Near each end of a board conveyor's rail, something must hold up a flat belt, 3 mm wide and fabric-backed, that slides over it all day with up to 15 N of board on top. Take the board's edge line as datum: the rail's face is 5 mm outside it, and the belt runs from 0 to 3 mm inside it. Two M3 screws come through the rail, 180 mm apart and 5 mm below the belt's underside. Along the belt there are 226 mm free between a lifting blade and a safety light beam, with the first screw 25 mm from the blade, and the belt returns 22 mm lower down. 1200 a year.

This is a plain sliding rail, so it stays a piece of flat bar: 220 mm long, 10 mm high and 8 mm wide, in 6061. The 8 mm reach from the rail's face to the belt's inner edge, so the belt is carried over its full width and nothing stands out beyond it under the board.

At 220 mm it fills most of the free length and leaves 6 mm in all for the blade and the light beam. The 10 mm height leaves 12 mm to the returning belt. With all 15 N midway between the screws it bends by 15 x 180³ / (48 x 69 000 x 667) = 0.04 mm.

The two M3 threads go right through, at mid-height, and are tapped in a jig. The bar is left bare, so its wear under the fabric is to be tested. Square upper edges at its two ends would fray the belt that slides over them, so they are rounded to a radius of 1 mm. The lower edges of the ends are rounded alike, because with its threads at mid-height the bar can be fitted either way up.

The part in CadQuery (millimetres):

```python
"""Belt bar: x runs along the belt from the bar's middle, y inward from the board's edge line, z up from the floor; the belt's underside is at z = 899."""

import cadquery as cq

PASS_Z = 900
EDGE = 3
BELT_Y = (0, EDGE)
BELT_T = 1
RAIL_Y = (-15, -5)
RAIL_TOP = PASS_Z - BELT_T
BELT_BAR = (220, 10)
BELT_BAR_PITCH = 180

length, high = BELT_BAR
depth = BELT_Y[1] - RAIL_Y[1]

bar = (
    cq.Workplane("XZ", origin=(0, BELT_Y[1], RAIL_TOP - high / 2))
    .rect(length, high)
    .extrude(depth)
    .edges("|Y")
    .fillet(1)  # the belt slides over the ends, whichever way up the bar is fitted
)
holes = (
    cq.Workplane("XZ", origin=(0, BELT_Y[1], RAIL_TOP - high / 2))
    .rarray(BELT_BAR_PITCH, 1, 2, 1)
    .circle(3 / 2)
    .extrude(depth)
)

result = bar.cut(holes)
```
